Inside a robot's elbow a small servo motor turns the forearm through a toothed belt. This piece carries the motor and sets the belt's tension. The datum is the motor's shaft; +y points away from the driven pulley.

- Motor: 40 mm square, 0.78 kg; pilot 30 mm across and 2.5 high; two 4.5 mm flange holes on a 46 mm circle, at 45° and 225°; flange 4 mm thick.
- Two cast seats with M4 threads, at x ±30, y −19 mm, on the pulley's side of the piece. The motor is on the other side.
- The motor must move 1.5 mm each way along y and then be locked.
- Belt pull: up to 100 N toward −y.
- Screws are reached from the motor's side only.
- Dry, closed housing.
- 600 a year.

The seats are beside the belt and not in line with it, so the plate grows a wing on each side. From a 42 mm wide body it spreads to 73 mm at the seats. Each wing leaves 8 mm above and below the seat's centre for the slot and its washer.

The slots are 4.5 mm wide and run along y, with 3 mm between their end centres. That gives the 1.5 mm of travel each way. Two M4 screws at about 2.5 kN each hold 2 × 2,500 × 0.15 = 750 N by friction, well above the belt's 100 N.

The motor's screws come from its own side, so I tap the plate and need no nuts near the pulley. That sets the thickness: 4 mm gives an M4 one diameter of thread. A 30.3 mm hole centres the pilot.

A laser cuts the outline, slots and hole from S235. Then the plate is tapped, tumbled and zinc plated.

The part in CadQuery (millimetres):

```python
"""J4 motor plate."""

import cadquery as cq


def both(points):
    """The points and their mirror images in the first coordinate."""
    return [*points, *((-a, b) for a, b in reversed(points) if a)]


CLEAR = {3: 3.4, 4: 4.5, 5: 5.5, 6: 6.6}
MOTOR_100 = dict(pilot=(30, 2.5), circle=46, holes=2)  # only its pilot and screw circle are used; the 0.78 kg motor has the same
SLIDE = 1.5  # each way, to tension a belt
MOTOR_PLATE = 4
MOTOR_PLATE_SIDE = 42
MOTOR_EAR_RADIUS = 5
J4_EARS, J4_WING = both([(30, -19)]), (6.5, 8)  # beside the belt, 8 clear of the pulley through the slots' travel; the plate beyond and beside an ear


def sliding_plate(edge, ears):
    """A plate for a 40 mm motor. Its slots run along the belt."""
    return (
        cq.Workplane("XY")
        .polyline(edge)
        .close()
        .extrude(MOTOR_PLATE)
        .edges("|Z")
        .fillet(MOTOR_EAR_RADIUS)
        .faces(">Z")
        .workplane(origin=(0, 0, MOTOR_PLATE))
        .pushPoints(ears)
        .slot2D(2 * SLIDE + CLEAR[4], CLEAR[4], 90)
        .cutThruAll()
        .pushPoints([(0, 0)])
        .hole(MOTOR_100["pilot"][0] + 2 * 0.15)
        .polarArray(MOTOR_100["circle"] / 2, 45, 360, MOTOR_100["holes"])
        .hole(4)
    )


half, (x, y), (beyond, beside) = MOTOR_PLATE_SIDE / 2, J4_EARS[0], J4_WING

result = sliding_plate(both([(x + beyond, y - beside), (x + beyond, y + beside), (half, 0), (half, half)]), J4_EARS)
```
